- Carries about 12 kg of switchgear, wired on the bench and then put into its bay as one unit.
- x and z in mm from the vehicle's middle and the floor. The bay is free from x = 305 to 965, z = 80 to 515; cables cross above that.
- Fixed on 20 mm spacers by M8 screws at x = 345 and 925, z = 120 and 420.
- M5 x 8 screws through 3 mm ears hold the units at z (x, x): 455 (362, 538); 460 (574, 650); 355 (339, 465, 485, 611); 258 (362, 598); 158 (372, 588); 305 (648, 732); 445 (712, 898); 160 (697, 883).
- A circuit board on M3 spacers: x = 760 and 930 at z = 238 and 368, and x = 845 at z = 238.
- Dry indoor bay. 12 a year.

All the units screw on from the front, and nobody can hold nuts behind the plate once it is in the bay. So the threads go into the plate itself. An M5 x 8 screw has 5 mm left after the ear, and that sets the thickness: 5 mm of mild steel S235, with no inserts or nuts.

The plate is 620 x 405 mm, from x = 325 to 945 and z = 100 to 505. That leaves 20 mm to the walls at both ends, and the cables above stay free. The corners are rounded to 6 mm for the hands that carry it.

It is laser-cut flat, then drilled and tapped: eighteen M5 threads and five M3. The four fixing holes are 9 mm for M8 screws, which gives some play for a welded wall behind. Zinc plating keeps rust off the plate.

The part in CadQuery (millimetres):

```python
"""Mounting plate, drawn lying flat: x is the vehicle's, y is the height above the floor (the brief's z), and the front is at z = 5."""

import cadquery as cq

PLATE_T = 5
PLATE_X = (325, 945)
PLATE_Z = (100, 505)
PLATE_SCREWS = [(x, z) for x in (345, 925) for z in (120, 420)]
GEAR = {"Main fuse": (450, 455, 160, 90, 60), "Pump contactor": (612, 460, 60, 70, 70),
        "Plus contactor": (402, 355, 110, 90, 110), "Minus contactor": (548, 355, 110, 90, 110),
        "Bus block": (480, 258, 220, 84, 60), "Converter": (480, 158, 200, 100, 60), "Safety relay": (690, 305, 68, 100, 115),
        "Motion controller": (805, 445, 170, 100, 65), "Radio receiver": (790, 160, 170, 100, 55)}
EAR = 16  # width of each fixing ear of a bought box
BOARD_AT = (845, 303)
BOARD_SIZE = (180, 140)
BOARD_HOLES = [(x * (BOARD_SIZE[0] / 2 - 5), y * (BOARD_SIZE[1] / 2 - 5)) for x, y in ((-1, -1), (-1, 1), (1, -1), (1, 1), (0, -1))]  # the last supports the circuit board's lower edge, where its own fuses are pushed in

GEAR_SCREWS = [(x + u * (w + EAR) / 2, z) for x, z, w, _, _ in GEAR.values() for u in (-1, 1)]
BOARD_SCREWS = [(BOARD_AT[0] + x, BOARD_AT[1] + y) for x, y in BOARD_HOLES]

plate = (
    cq.Workplane("XY", origin=(PLATE_X[0], PLATE_Z[0], 0))
    .box(PLATE_X[1] - PLATE_X[0], PLATE_Z[1] - PLATE_Z[0], PLATE_T, centered=False)
    .edges("|Z").fillet(6)
    .faces(">Z").workplane(origin=(0, 0, PLATE_T))
    .pushPoints(PLATE_SCREWS).hole(9)
    .pushPoints(GEAR_SCREWS).hole(5)
    .pushPoints(BOARD_SCREWS).hole(3)
)

result = plate
```
